This column carries the swinging beam of a sprue picker above its swivel plate. Origin: swivel axis at the column's underside; x rearward, z up. 400 a year.

- Below: a 170 mm plate with a 79.9 mm pilot, 3 mm high, and M10 threads at x ±26, y ±69. A 78 mm pin head reaches z = 9; an M8 stop screw stands up at x = −72 and an M12 index at y = 72.
- Swing axis along x at z = 406. Two bearings, 52 × 15 mm, at x −55 to −40 and 68 to 83, must stay in line.
- Swing cylinder pivot: M10, face at x = 90, z = 31; thrust 754 N.
- Swing stop on the rear: M8 screws on a 70 mm circle. It must fit 18° below horizontal on either side.
- Control box and valve box on opposite sides, on M5 screws, with cables between. Inside the control box, the column's wall itself carries the board and the power supply on M3 screws, and an M4 earth screw on metal left bare of paint. Inside the valve box it carries the manifold on four M4 screws.
- Moments: 190 N m reversing at the front bearing; 121 N m about z.

The piece is a tall hollow box with a bored head, so I sand-cast it in A356 round one core. It lies on its side, parted on the middle plane, with 1° of draft.

The column is 118 × 104 mm with 8 mm walls. Bending is slight: 190 N m on a section modulus of about 109,000 mm³ gives 2 MPa. The wall serves the screws instead, since 8 mm gives M5 a thread 1.6 diameters long.

Both bearing seats are one straight bore through the head, cut in one pass, so they line up. Circlip grooves inboard of the bearings locate them.

Five M8 holes stand 72° apart. Turning the stop by two holes moves it 144°, from 18° below horizontal on one side to the same place on the other. Two 25 mm holes in each side wall pass the cables. The flange has milled flats for its screw heads, because its cast top slopes.

The model, in CadQuery:

```python
"""Pedestal."""

import math
import cadquery as cq

FRONT, REAR, NEAR, FAR, DOWN = (-1, 0, 0), (1, 0, 0), (0, -1, 0), (0, 1, 0), (0, 0, -1)
BOTH = (-1, 1)
DRAFT = 1
LEAN = math.tan(math.radians(DRAFT))
CAST_FILLET, CAST_EDGE = 4, 1
LEAD_IN = 0.5
PITCH = {3: 0.5, 4: 0.7, 5: 0.8, 6: 1, 8: 1.25, 10: 1.5, 12: 1.75, 16: 2}
CLIP_GROOVES = {24: (25.2, 1.3), 32: (33.7, 1.3), 52: (55, 2.15)}  # DIN 472, by bore
PRESS = 0.02  # of a bearing (C3 clearance) in its N7 bore
DECK_Z = 118
FLANGE_D = 170
PLATE_T = 11
FLANGE_T = 12
FLANGE_CROWN = 14.5
PILOT_D, PILOT_H = 80, 3
KING_HEAD = (78, 6)
FLANGE_SCREWS = [(26 * a, 69 * b) for b in BOTH for a in BOTH]
STOP_R = 72
INDEX_AT = (0, STOP_R)
INDEX_D = 12
PEDESTAL_Z, SWING_Z = DECK_Z + PLATE_T, 535
HEAD_Z = SWING_Z - PEDESTAL_Z
COLUMN_X, COLUMN_HALF, COLUMN_R, COLUMN_WALL = (-59, 59), 52, 8, 8
HEAD_X, HEAD_R, HEAD_FACE_R = (-61, 88), 50, 38
HEAD_ROOM_X, HEAD_ROOM_R, CORE_PRINT_D, FLANGE_MOUTH = (-34, 62), 41, 44, 72
RIBS = [(-48, 67, 16), (0, 81, 30), (48, 67, 16)]  # x, reach, height
RIM_SPOT = (7, 1.5)
PAD_Y, PAD_R = 59.5, 5
PIVOT_Z = 160 - PEDESTAL_Z
PIVOT_FACE = 90
PIVOT_BOSS = 28
PIVOT_BOSS_Z = PIVOT_Z - 6  # the middle of the oval boss, which runs down into the flange
CABLE_WAY_X, CABLE_WAY_Z, CABLE_HOLE_D = (-17, 17), 322 - PEDESTAL_Z, 25
BEARING_D = 52
BEARING_W = 15
BEARING_X = (-55, 68)
HORN_ANGLE = 18
STOP_PCD = 70
STOP_PITCH = 72
BOX_AT = (3, 345)
BOX_SCREW = (41, 147)
BOARD_AT = (0, 62)
BOARD_GRID = (76, 120)
SUPPLY_AT = (-21, -87)
SUPPLY_EAR = 43
EARTH_AT = (26, -128)
TRAY_SCREWS = [(40 * s, z) for z in (318, 490) for s in BOTH]
MANIFOLD_Z = 388
MANIFOLD_SCREWS = [(41 * a, 30 * b) for a in BOTH for b in BOTH]


def grid(width, height, at=(0, 0)):
    return [(at[0] + a * width / 2, at[1] + b * height / 2) for a in BOTH for b in BOTH]


def peg(d, length, at, way):
    """A cylinder that starts at a point and runs one way."""
    return cq.Solid.makeCylinder(d / 2, length, cq.Vector(*at), cq.Vector(*way))


class Holes:
    """Like holes in one face."""

    def __init__(self, out, at, d, depth, kind="drill", blind=False, sink=0):
        self.out = out  # the way their mouths look
        self.at = at
        self.d = d
        self.depth = depth
        self.kind = kind  # drill, flat (a flat floor), tap or bore (with a lead-in)
        self.blind = blind
        self.sink = sink  # countersink

    @property
    def pitch(self):
        return PITCH[self.d]

    @property
    def mouth(self):
        return self.sink or (self.d + 2 * LEAD_IN if self.kind == "bore" else 0)


def drill(body, table):
    """Cuts a table of holes in a body."""
    for h in table.values():
        inward = tuple(-c for c in h.out)
        for p in h.at:
            body = body.cut(peg(h.d, h.depth, p, inward))
            if h.kind == "tap" and h.blind:
                body = body.cut(peg(h.d - h.pitch, h.depth + 2 * h.pitch, p, inward))
            if h.mouth:
                depth = (h.mouth - h.d) / 2 + LEAD_IN
                body = body.cut(cq.Solid.makeCone(h.mouth / 2, h.d / 2 - LEAD_IN, depth, cq.Vector(*p), cq.Vector(*inward)))
    return body


def behind_box(points):
    """Points of the control box's face, carried back to the pedestal's wall."""
    return [(BOX_AT[0] + x, -COLUMN_HALF, BOX_AT[1] + z - PEDESTAL_Z) for x, z in points]


def stop_screws(places, start=0):
    angles = [math.radians(start + k * STOP_PITCH) for k in places]
    return [(STOP_PCD / 2 * math.cos(a), STOP_PCD / 2 * math.sin(a)) for a in angles]


SWING_CLIPS = [((BEARING_X[0] + BEARING_W, 0, HEAD_Z), REAR), ((BEARING_X[1], 0, HEAD_Z), FRONT)]
PEDESTAL_HOLES = {
    "pilot": Holes(DOWN, [(0, 0, 0)], PILOT_D, PILOT_H + KING_HEAD[1] + 0.5, "bore", True),
    "flange screws": Holes(DOWN, [(x, y, 0) for x, y in FLANGE_SCREWS], 11, FLANGE_T),
    "stop screw": Holes(DOWN, [(-STOP_R, 0, 0)], 9, FLANGE_T),
    "index": Holes(DOWN, [(*INDEX_AT, 0)], INDEX_D + 0.5, FLANGE_T),
    "rim spot": Holes(NEAR, [(0, -FLANGE_D / 2, FLANGE_T / 2)], *RIM_SPOT, "flat", True),
    "front wall": Holes(FRONT, [(HEAD_X[0], 0, HEAD_Z)], BEARING_D - 2 * LEAD_IN, HEAD_ROOM_X[0] - HEAD_X[0], "flat", sink=BEARING_D + 2 * LEAD_IN),
    "both bearings": Holes(REAR, [(HEAD_X[1], 0, HEAD_Z)], BEARING_D - PRESS, HEAD_X[1] - HEAD_X[0], "bore"),
    "cylinder pivot": Holes(REAR, [(PIVOT_FACE, 0, PIVOT_Z)], 10, 20, "tap", True),
    # The stop turns by two holes when the beam is to swing to the other side
    "swing stop": Holes(REAR, [(HEAD_X[1], y, HEAD_Z + z) for y, z in stop_screws(range(360 // STOP_PITCH), -HORN_ANGLE)], 8, 16, "tap", True),
    "box screws": Holes(NEAR, behind_box(grid(2 * BOX_SCREW[0], 2 * BOX_SCREW[1])), 5, COLUMN_WALL + 2, "tap", True),
    "board spacers": Holes(NEAR, behind_box(grid(*BOARD_GRID, BOARD_AT)), 3, COLUMN_WALL, "tap"),
    "supply screws": Holes(NEAR, behind_box((SUPPLY_AT[0] - 18 * s, SUPPLY_AT[1] + SUPPLY_EAR * s) for s in BOTH), 3, COLUMN_WALL, "tap"),
    "earth screw": Holes(NEAR, behind_box([EARTH_AT]), 4, COLUMN_WALL, "tap"),
    "near cable ways": Holes(NEAR, [(x, -COLUMN_HALF, CABLE_WAY_Z) for x in CABLE_WAY_X], CABLE_HOLE_D, COLUMN_WALL),
    "tray screws": Holes(FAR, [(x, COLUMN_HALF, z - PEDESTAL_Z) for x, z in TRAY_SCREWS], 5, COLUMN_WALL, "tap"),
    "far cable ways": Holes(FAR, [(x, COLUMN_HALF, CABLE_WAY_Z) for x in CABLE_WAY_X], CABLE_HOLE_D, COLUMN_WALL),
    "manifold screws": Holes(FAR, [(x, COLUMN_HALF, MANIFOLD_Z + z - PEDESTAL_Z) for x, z in MANIFOLD_SCREWS], 4, COLUMN_WALL, "tap"),
}
FLANGE_PADS = [*((NEAR if y < 0 else FAR, (x, math.copysign(PAD_Y, y)), 18) for x, y in FLANGE_SCREWS), (FRONT, (-PAD_Y, 0), 25), (FAR, (0, PAD_Y), 16)]


def drafted_plan(x, half):
    """The plan of a casting that is parted at y = 0: its ends lean in toward both sides."""
    lean = half * LEAN
    return cq.Workplane("XY").polyline(
        [(x[0], 0), (x[0] + lean, -half), (x[1] - lean, -half), (x[1], 0), (x[1] - lean, half), (x[0] + lean, half)]
    ).close()


def flange():
    """The flange, whose top leans down to both sides and has a rounded rim."""
    wedge = (
        cq.Workplane("YZ", origin=(-FLANGE_D, 0, 0))
        .polyline([(0, 0), (0, FLANGE_CROWN), (-FLANGE_D, FLANGE_CROWN - FLANGE_D * LEAN), (-FLANGE_D, 0)])
        .close()
        .extrude(2 * FLANGE_D)
    )
    half = cq.Workplane("XY").circle(FLANGE_D / 2).extrude(FLANGE_CROWN + 1).intersect(wedge)
    half = half.faces(">Z").edges("<Y").fillet(CAST_EDGE)
    return half.union(half.rotate((0, 0, 0), (0, 0, 1), 180))


def is_root(edge):
    """Whether an edge lies where the column meets the top of the flange."""
    return all(
        abs(v.Z - FLANGE_CROWN) < 2 and COLUMN_X[0] - 1 < v.X < COLUMN_X[1] + 1 and abs(v.Y) < COLUMN_HALF + 1
        for v in edge.Vertices()
    )


def pedestal_body():
    """The outside of column, head and flange."""
    body = (
        cq.Workplane("YZ", origin=(-FLANGE_D / 2, 0, 0))
        .moveTo(-COLUMN_HALF, FLANGE_T / 2)
        .lineTo(COLUMN_HALF, FLANGE_T / 2)
        .lineTo(COLUMN_HALF, HEAD_Z)
        .threePointArc((0, HEAD_Z + COLUMN_HALF), (-COLUMN_HALF, HEAD_Z))
        .close()
        .extrude(FLANGE_D)
        .intersect(drafted_plan(COLUMN_X, FLANGE_D / 2).extrude(SWING_Z))
    )
    body = (
        body.edges()
        .filter(lambda e: abs(e.Center().x) > COLUMN_HALF and abs(e.Center().y) > 1 and e.Center().z > FLANGE_T)
        .fillet(COLUMN_R)
    )
    body = body.union(flange())
    body = body.edges().filter(is_root).fillet(CAST_FILLET)

    for x, reach, height in RIBS:
        for s in BOTH if x else [1]:  # the index stands in the middle of the far side
            rib = (
                cq.Workplane("XZ")
                .workplane(offset=s * (COLUMN_HALF - 2))
                .moveTo(x, FLANGE_T + (height - 5) / 2)
                .rect(8, height + 5)
                .workplane(offset=s * (reach - COLUMN_HALF + 2))
                .moveTo(x, FLANGE_T - 2.5)
                .rect(6, 3)
                .loft()
            )
            body = body.union(rib)

    front, rear = HEAD_X
    head = (
        cq.Workplane("XY", origin=(0, 0, HEAD_Z))
        .polyline([(front, 0), (rear, 0), (rear, HEAD_FACE_R), (rear - 3, HEAD_R), (0, HEAD_R), (front + 6, HEAD_FACE_R + 6), (front, HEAD_FACE_R)])
        .close()
        .revolve(360, (0, 0, 0), (1, 0, 0))
        .edges(cq.selectors.NearestToPointSelector((rear - 3, 0, HEAD_Z)))
        .fillet(COLUMN_R)
    )
    boss = (
        cq.Workplane("YZ")
        .center(0, PIVOT_BOSS_Z)
        .slot2D(2 * (PIVOT_Z - PIVOT_BOSS_Z) + PIVOT_BOSS, PIVOT_BOSS, 90)
        .extrude(PIVOT_FACE)
    )
    return body.union(head).union(boss)


def pedestal_room(prints=10):
    """The cored hollow of column and head, with its openings below and at both bearings."""
    half = COLUMN_HALF - COLUMN_WALL
    top = HEAD_Z - BEARING_D / 2 - COLUMN_WALL
    column = (
        cq.Workplane("XY", origin=(0, 0, FLANGE_T))
        .box(COLUMN_X[1] - COLUMN_X[0] - 2 * COLUMN_WALL, 2 * half, top - FLANGE_T, centered=(True, True, False))
        .edges()
        .fillet(CAST_FILLET)
    )
    head = (
        cq.Workplane("YZ", origin=(HEAD_ROOM_X[0], 0, HEAD_Z))
        .circle(HEAD_ROOM_R)
        .extrude(HEAD_ROOM_X[1] - HEAD_ROOM_X[0])
        .edges("%CIRCLE")
        .chamfer(CAST_FILLET)
    )
    x0, x1 = HEAD_ROOM_X[0] + 1, COLUMN_X[1] - COLUMN_WALL - 1
    neck = (
        cq.Workplane("XY", origin=((x0 + x1) / 2, 0, HEAD_Z - HEAD_R))
        .rect(x1 - x0, 2 * (half - 1))
        .extrude(HEAD_R)
        .edges("|Z")
        .fillet(CAST_FILLET)
    )
    bearings = (
        cq.Workplane("YZ", origin=(HEAD_X[0] - prints, 0, HEAD_Z))
        .circle(CORE_PRINT_D / 2)
        .extrude(HEAD_X[1] - HEAD_X[0] + 2 * prints)
    )
    mouth = cq.Workplane("XY", origin=(0, 0, -prints)).circle(FLANGE_MOUTH / 2).extrude(FLANGE_T + prints)
    return column.union(head).union(neck).union(bearings).union(mouth)


pedestal = pedestal_body().cut(pedestal_room())
for side, at, width in FLANGE_PADS:
    plane = cq.Plane(origin=(*at, FLANGE_T + PAD_R), xDir=FAR if side[0] else REAR, normal=side)
    pad = cq.Workplane(plane).slot2D(width + 2 * PAD_R, 2 * PAD_R).extrude(FLANGE_D / 2 - PAD_Y + 1)
    pedestal = pedestal.cut(pad)
pedestal = drill(pedestal, PEDESTAL_HOLES)
for at, way in SWING_CLIPS:
    pedestal = pedestal.cut(peg(*CLIP_GROOVES[BEARING_D], at, way))

result = pedestal
```
